Two 5 mm coolant hoses come down from a moving plate nest and pass in front of its carriage to a cable chain below. They must not rub on the guide rail. We need something on the carriage that holds them there, 20 a year.

The carriage is an upright plate, 10 mm thick and 42 mm long. Measure from its left face and its front edge. A fixed beam stands 16 mm to the left, and the rail on it ends 6 mm from the carriage's left face. The guide block fills that gap up to a certain height; from its top, 16 mm are free up to the deck. The left face is bare there and can be drilled. Lower down, with their tops 34 mm under the guide block's top, two limit switches on the beam reach to 2 mm from the plane of the left face; the hoses must not rub on them either. The chain's middle lies 33 mm to the right of that face. On the right, the edge of a fixed guard stands 3.5 mm from the carriage.

At the front end of the stroke a fixed block comes within 11 mm of the carriage's front edge. The hoses slide a little in use, and coolant or buffer may drip on the part.

The free space is a slot above the guide block, so the part lies flat in it and turns the corner to the front of the carriage: an L of acetal, 8 mm high. Acetal lets the hoses slide without chafing and doesn't mind water. At one per machine I mill it from plate; a mould would never pay.

The nose reaches 9 mm ahead of the carriage, 2 mm short of the fixed block at the end of the stroke. On the right it stands 1.5 mm past the carriage, 2 mm short of the guard. Two upright eyes of 6.5 mm give each hose 1.5 mm of play. Their centres are 2 mm left and 7 mm right of the carriage's left face. The left hose's surface thus stays 1.5 mm clear of the rail's plane when it hangs centred. The switches reach 4 mm further than the rail: if this hose hung straight down, it would run 2.5 mm into them. It must already curve to the right, toward the chain, where it passes them. Clamp it in the chain with that curve, and push the carriage past the front switch by hand to check it.

Plain drilled eyes would have sharp rims, and these would scrape the sliding hoses, even in acetal. So the rims are rounded 0.5 mm, above and below.

The leg on the carriage's face is 8.5 mm thick, which leaves 7.5 mm to the beam. Two M3 screws, 8 mm apart, pass through it into the carriage, so that the guide can't turn.

The part in build123d (millimetres):

```python
"""Hose guide. Lies on the carriage's left face and reaches round its front edge. Origin: on that face, 21 mm behind its front edge and 5 mm over the guide block's top; -Y points to the front."""

from build123d import *

X = Vector(1, 0, 0)
Z = Vector(0, 0, 1)
ON = (Align.CENTER, Align.CENTER, Align.MIN)
CUT = Mode.SUBTRACT
CLEAR = {3: 3.4, 4: 4.5, 5: 5.5, 6: 6.6, 8: 9}
GUIDE_L = 42
PLATE_T = 10  # the carriage's thickness
HOSE_GUIDE_H = 8
HOSE_GUIDE_T = 8.5
HOSE_GUIDE_NOSE = 9
HOSE_GUIDE_SCREWS = (-15, -7)
HOSE_EYE, HOSE_EYES_X, HOSE_EYES_Y = 6.5, (7, -2), -(GUIDE_L + HOSE_GUIDE_NOSE) / 2  # x from the carriage's left face
HOSE_EYE_RIM = 0.5  # radius of the eyes' rims, so that they don't scrape the hoses


def facing(spots, way):
    return [Plane(spot, z_dir=way).location for spot in spots]


def rod(d, spots, way, length, mode=Mode.ADD):
    with Locations(*facing(spots, way)):
        Cylinder(d / 2, length, align=ON, mode=mode)


def slab(x0, x1, y0, y1, z0, z1, mode=Mode.ADD):
    with Locations(((x0 + x1) / 2, (y0 + y1) / 2, (z0 + z1) / 2)):
        Box(abs(x1 - x0), abs(y1 - y0), abs(z1 - z0), mode=mode)


def drilled(d, spots, way, depth):
    rod(d, spots, way, depth, CUT)


edge, half = -GUIDE_L / 2, HOSE_GUIDE_H / 2
with BuildPart() as guide:
    slab(-HOSE_GUIDE_T, 0, edge, HOSE_GUIDE_SCREWS[-1] + half, -half, half)
    slab(-HOSE_GUIDE_T, PLATE_T + 1.5, edge - HOSE_GUIDE_NOSE, edge, -half, half)
    drilled(HOSE_EYE, [(x, HOSE_EYES_Y, half) for x in HOSE_EYES_X], -Z, HOSE_GUIDE_H)
    fillet(guide.edges().filter_by(GeomType.CIRCLE), HOSE_EYE_RIM)  # before the screw holes, which stay plain
    drilled(CLEAR[3], [(0, y, 0) for y in HOSE_GUIDE_SCREWS], -X, HOSE_GUIDE_T)

result = guide.part
```
